Job: carry a digit from one counter wheel to the wheel below it in a hand pipette, and hold the lower wheel still between carries.

The pinion turns on a fixed 2 mm steel axle, 9.8 mm from the wheels' axis. Heights are from its underside, and the next pinion sits at 6.4 mm.
- The lower wheel has 20 teeth, module 0.7, 20°, shift −0.25, from −0.3 to 0.8 mm.
- The upper wheel has two such teeth from 1.0 to 3.3 mm. A smooth rim of 7.45 mm radius runs from 2.2 to 3.3 mm, with a notch at those two teeth. Its figure band, of the same radius, goes on to 6.1 mm and may carry a moulding burr up to 0.4 mm proud.
- For the top pinion the upper wheel is the units wheel. It has five such pairs of teeth, 72° apart, each with its notch, and its band goes on to 7.1 mm.

The wheels are acetal. One carry must move the lower wheel by 36°. Forces are a few newtons at most. Three go into each pipette: 90,000 a year.

For 36° the lower wheel moves two of its 20 teeth. The centres allow 2 × 9.8 / 0.7 − 20 = 8 teeth on the pinion, so a carry is a quarter turn.

All eight teeth reach 1.9 mm. They mesh with the lower wheel and, over 0.9 mm, with the upper wheel's two teeth. Every second tooth continues to 3.0 mm, beside the smooth rim. Two of these long teeth straddle the rim, so the pinion cannot turn until the notch arrives. The short teeth end 0.3 mm below the rim and pass under it.

A shift of +0.25 matches the wheels and thickens the roots of so small a gear. Above the teeth is a neck of 1.8 mm radius, 0.55 mm clear of the figure band, so a 0.4 mm burr passes. It also spaces the next pinion at 6.4 mm.

The bore is 2.14 mm. PA6 is chosen as an unlike partner for acetal. It is injection moulded, gated on the tip of a short tooth.

The model, in FreeCAD:

```python
"""Transfer pinion. Every second tooth is longer, and rides on the rim of the wheel above. The slim neck lets that wheel's gate pass."""

import FreeCAD as App
import Part
from FreeCAD import Vector
from math import acos, cos, degrees, pi, radians, sin, tan

GATE_ROOM = 0.55  # kept free round the counter's wheels, for what is left of their gates
DIGIT = 6.4
RIM_R = 7.45
MODULE, WHEEL_TEETH, PINION_TEETH, SHIFT, BACKLASH = 0.7, 20, 8, 0.25, 0.14
AXLE_X = MODULE * (WHEEL_TEETH + PINION_TEETH) / 2
AXLE_D = 2
PINION_R = 3.4
PINION_ROOT_R = 2.05
JOURNAL_PLAY = 0.07
END_PLAY = 0.3
LOCK_H = 1.1
BAND_H = 2.8


def polar(r, angle):
    return Vector(r * cos(radians(angle)), r * sin(radians(angle)), 0)


def tooth(teeth, shift, root, tip):
    """One involute tooth of 20 degrees on the x axis."""
    angle = radians(20)
    base, thick = MODULE * teeth / 2 * cos(angle), MODULE * (pi / 2 + 2 * shift * tan(angle)) - BACKLASH / 2

    def flank(r, side):
        a = acos(min(1, base / r))
        return polar(r, side * degrees(thick / (MODULE * teeth) + tan(angle) - angle - tan(a) + a))

    radii = (root - 0.1, (root + 2 * tip) / 3, tip)
    right = [flank(r, -1) for r in radii]
    left = [flank(r, 1) for r in radii]
    inner = Vector(root - 0.5, 0, 0)
    edges = [
        Part.Arc(*right).toShape(),
        Part.Arc(right[2], Vector(tip, 0, 0), left[2]).toShape(),
        Part.Arc(left[2], left[1], left[0]).toShape(),
        Part.LineSegment(left[0], inner).toShape(),
        Part.LineSegment(inner, right[0]).toShape(),
    ]
    return Part.Face(Part.Wire(edges))


short = DIGIT - LOCK_H - BAND_H - 2 * END_PLAY
axis = Vector(0, 0, 1)
pitch = 360 / PINION_TEETH

neck = Part.makeCylinder(AXLE_X - RIM_R - GATE_ROOM, DIGIT)
# the seam of the root cylinder lies inside a long tooth
core = Part.makeCylinder(PINION_ROOT_R, short + LOCK_H).rotated(Vector(), axis, pitch)

profile = tooth(PINION_TEETH, SHIFT, PINION_ROOT_R, PINION_R)
teeth = []
for i in range(PINION_TEETH):
    high = short + LOCK_H if i % 2 else short
    teeth.append(profile.extrude(Vector(0, 0, high)).rotated(Vector(), axis, i * pitch))

pinion = core.multiFuse([neck] + teeth)
pinion = pinion.cut(Part.makeCylinder(AXLE_D / 2 + JOURNAL_PLAY, DIGIT))

result = pinion.removeSplitter()
Part.show(result)
```
